A fuse's lower cap must pass 15 A to a screw terminal through this contact. Distances are in mm, down from the holder's middle and out from the rail's face. The cap, 10.3 in diameter with its axis 23 out, sits from 13 to 23 down and arrives almost endwise from above. Each side must press it with 10 to 30 N. The moving fuse drawer has a wall that ends at 15.5 down, and a foot 5.6 wide that fills 23.0 to 24.2 down, from 16.2 out. The housing's floor is 7.6 out, and a slot 6.4 wide from 24.2 to 25.5 down leads to the terminal. An M5 screw at 30.5 down presses there with 2 kN, the conductor lying 24 out. Make 80,000 a year, for 80 °C air.

The cap and the drawer's foot set the layout. The legs have nothing to grip beyond 23.0 mm and the riser must start after 24.2, so the legs are 4.5 mm wide, from 18.3 to 22.8, and the riser's face is at 24.45.

Because the cap comes endwise, flared tips would not guide it. Each leg instead has a wing on its upper edge, 4.6 mm high and bent outwards by 1.2 mm, which stops just short of the drawer's wall. With the fuse seated the wing tips stand 12.8 mm apart.

Phosphor bronze, 0.8 mm thick and tinned, serves as spring and conductor. The 6 mm tail carries 3.1 A/mm². The legs are drawn seated and are formed about 4.5° further in. An estimated 12 N a leg gives 12 × 15 / 0.48 = 375 MPa at the root, to be proved by test.

The model, in FreeCAD:

```python
"""Lower fuse clip.

u (x) runs across, v (y) down from the holder's middle, w (z) out from the rail's face.
"""

import math

import FreeCAD as App
import Part
from FreeCAD import Vector

TERMINAL_V = 30.5
FUSE_D = 10.3
FUSE_AT = (-4, 23)  # fuse's centre: up from the holder's middle (not used here), and w
SEAT, CLIP_FLOOR, RISER = 24, 8, 24.85  # w of the tail's back, against which the conductor is clamped; w of the base's middle; v of the riser's middle
CLIP_T, CLIP_W, CLIP_BEND = 0.8, 6, 1.6
STRING_JAWS = (18.3, 22.8)
CLIP_TAIL = [(RISER, CLIP_FLOOR), (RISER, SEAT + CLIP_T / 2), (TERMINAL_V + 4.5, SEAT + CLIP_T / 2)]  # middle of the strip (v, w)
JAW_U, WING_H = (FUSE_D + CLIP_T) / 2, 4.6
CLIP_LEG = [(JAW_U, CLIP_FLOOR), (JAW_U, FUSE_AT[1] + 1.5), (JAW_U + 0.8, FUSE_AT[1] + 3.3)]  # (u, w): only the first point is used here, as these legs have no flare
CLIP_WING = [(JAW_U, STRING_JAWS[1]), (JAW_U, STRING_JAWS[0] - 0.7), (JAW_U + 1.2, STRING_JAWS[0] - 2.4)]  # (u, v): the lower cap enters endwise


def mirrored(half):
    return [(-a, b) for a, b in reversed(half)] + half


def strip(points, t, radius, normal):
    """Section of a bent strip, from its middle line and its inner bend radius."""
    dirs = [(b - a).normalize() for a, b in zip(points, points[1:])]
    sides = [normal.cross(d) for d in dirs]
    middle_radius = radius + t / 2
    outlines, starts, ends = [], [], []
    for offset in (-t / 2, t / 2):
        edges = []
        last = points[0] + sides[0] * offset
        starts.append(last)
        for i in range(1, len(points) - 1):
            inward = (dirs[i] - dirs[i - 1]).normalize()
            half_angle = dirs[i - 1].getAngle(dirs[i]) / 2
            centre = points[i] + inward * (middle_radius / math.cos(half_angle))
            turn = 1 if sides[i - 1].dot(inward) > 0 else -1
            r = middle_radius - turn * offset
            bend_start = centre - sides[i - 1] * (turn * r)
            bend_end = centre - sides[i] * (turn * r)
            edges.append(Part.LineSegment(last, bend_start).toShape())
            edges.append(Part.Arc(bend_start, centre - inward * r, bend_end).toShape())
            last = bend_end
        end = points[-1] + sides[-1] * offset
        edges.append(Part.LineSegment(last, end).toShape())
        ends.append(end)
        outlines.append(edges)
    end_edge = Part.LineSegment(ends[0], ends[1]).toShape()
    start_edge = Part.LineSegment(starts[1], starts[0]).toShape()
    return Part.Face(Part.Wire(outlines[0] + [end_edge] + outlines[1][::-1] + [start_edge]))


def clip_tail(jaws):
    points = [Vector(-CLIP_W / 2, v, w) for v, w in [(jaws[0], CLIP_FLOOR), *CLIP_TAIL]]
    return strip(points, CLIP_T, CLIP_BEND, Vector(1, 0, 0)).extrude(Vector(CLIP_W, 0, 0))


top = FUSE_AT[1] + WING_H / 2

wing_points = [Vector(u, v, top - WING_H) for u, v in CLIP_WING]
wing = strip(wing_points, CLIP_T, CLIP_BEND, Vector(0, 0, 1)).extrude(Vector(0, 0, WING_H))
other_wing = wing.mirror(Vector(0, 0, 0), Vector(1, 0, 0))

jaw_points = [Vector(u, STRING_JAWS[0], w) for u, w in mirrored([CLIP_LEG[0], (JAW_U, top)])]
jaws = strip(jaw_points, CLIP_T, CLIP_BEND, Vector(0, 1, 0)).extrude(Vector(0, STRING_JAWS[1] - STRING_JAWS[0], 0))

result = jaws.multiFuse([wing, other_wing, clip_tail(STRING_JAWS)]).removeSplitter()
Part.show(result)
```
